Design the seat under one M16 screw head on each side of our felling arm's tip, 20 a year in all.

The screw passes through a 17.5 mm hole in a 9.5 mm side plate. Two neighbouring screws of the same joint have their heads on a strap 6.35 mm thick, which lies on that plate. We want one screw length, M16 × 45, for all three. The strap is cut away round this screw in an arc of 72 mm diameter about its centre, and the seat must lie in that bay. The screw clamps with about 80 kN and the joint takes shocks from the head. It is exposed to bark, mud and weather.

One screw length for three screws means that this head must stand as high as the other two. The seat is therefore as thick as the strap, 6.35 mm, and comes from the same plate.

A standard M16 washer is about 3 mm thick, so two would have to be stacked. A plain disc does it in one piece. It is 66 mm in diameter, which leaves 3 mm all round in the 72 mm bay, so it goes in even when strap and hole are slightly out of line. The hole is 17.5 mm, like the one below it.

The disc spreads the clamp force only a little beyond the screw's head: at about 30° through 6.35 mm, from 22.5 to some 30 mm across. The rest of its width only fills the bay. S355 suits the pressure under the head: 80 kN on a ring from 17.5 to 22.5 mm, the head's bearing face, is about 510 MPa at first contact. That is well over its yield of 355 MPa, so the head will bed in slightly, but it is less than the 700 MPa or so that handbooks allow under a screw head on this steel. Check the torque again after the first hours. Laser-cut, fitted bare on bare plate, and painted over once the screw is tight: paint between clamped faces creeps, and the screw would lose its clamp force. Touch the paint up after the torque check.

CAD program (build123d, mm):

```python
"""Tip washer."""

import functools
from build123d import *

T6 = 6.35
S355 = "structural steel S355"
GREY = "#96989f paint"
PIECES = {}


def listed(title, entry):
    def register(make):
        make = functools.cache(make)
        make.title, PIECES[title] = title, entry
        return make
    return register


def made(title, material, finish, **more):
    return listed(title, {"folder": title.lower().replace(" ", "_").replace("-", "_"), "material": material, "finish": finish, **more})


def disc(d, x=0, y=0):
    return Face(Wire.make_circle(d / 2, Plane((x, y, 0))))


def pierced(shape, *holes):
    """A sketch of the shape less its holes: (x, y, diameter), or windows given as faces."""
    with BuildSketch(mode=Mode.PRIVATE) as sketch:
        add(shape)
        if holes:
            add([disc(h[2], h[0], h[1]) if isinstance(h, tuple) else h for h in holes], mode=Mode.SUBTRACT)
    return sketch.sketch


@made("Tip washer", S355, GREY)
def make_tip_washer():
    with BuildPart() as piece:
        extrude(pierced(disc(66), (0, 0, 17.5)), T6)
    return piece.part


result = make_tip_washer()
```
